Along the front of a 4 mm plywood tray on top of a wooden box, something must cover the raw edge, stiffen it and keep pencils from rolling off. The box's side walls have inner faces 361 mm apart, fronts 8 mm ahead of the tray's edge and tops 16 mm above the tray's underside; the 4.2 mm grooves that hold the tray, 5 mm deep, run on to those fronts. A drawer slides just below, so nothing may hang under the tray's underside, and hands or jars may put 30 N on the middle of the edge; the yearly need is 10,000, for indoor use.

One rebated beech bar covers, stiffens and lips the edge together. It is 16 mm deep and 12 mm high. A rebate 8 mm deep and 4 mm high underneath sits over the tray, so the bar's underside is level with the tray's and the drawer passes freely. The solid 8 mm nose hides the plywood, and 8 mm stands above the tray as a lip.

30 N at mid-span gives 30 × 361 / 4 = 2.7 N·m. The upper 16 × 8 mm part alone, less its rounded edges, would take that at about 19 MPa, well within beech.

At each end the wood above 4 mm is cut back, leaving a tongue 4.5 mm long that enters the groove already there for the tray. No extra joint has to be cut in the walls. The two top edges are rounded to 4 mm, because hands rest there.

The part in FreeCAD (millimetres):

```python
"""Front strip. Lips the tray's front edge; a tongue at each end enters the tray's groove."""

import FreeCAD as App
import Part
from FreeCAD import Vector

INNER = 385  # over the outer faces of the box's side walls
PLAY = 0.5
BOX_T = 12
PLY = 4
GROOVE = 5
STRIP_D, STRIP_H, STRIP_NOSE, STRIP_R = 16, 12, 8, 4
BOX_IN = INNER - 2 * BOX_T
PANEL_W = BOX_IN + 2 * (GROOVE - PLAY)


def pair(pitch):
    return -pitch / 2, pitch / 2


rebate = Part.makeBox(PANEL_W, STRIP_D, PLY, Vector(-PANEL_W / 2, STRIP_NOSE, 0))
ends = [
    Part.makeBox(2 * GROOVE, STRIP_D, STRIP_H, Vector(x - GROOVE, 0, PLY))
    for x in pair(BOX_IN + 2 * GROOVE)
]

strip = Part.makeBox(PANEL_W, STRIP_D, STRIP_H, Vector(-PANEL_W / 2, 0, 0)).cut(rebate)
top_edges = [
    e
    for e in strip.Edges
    if e.Length > STRIP_D + 1 and all(abs(v.Z - STRIP_H) < 1e-6 for v in e.Vertexes)
]
strip = strip.makeFillet(STRIP_R, top_edges)
for end in ends:
    strip = strip.cut(end)

result = strip.removeSplitter()
Part.show(result)
```
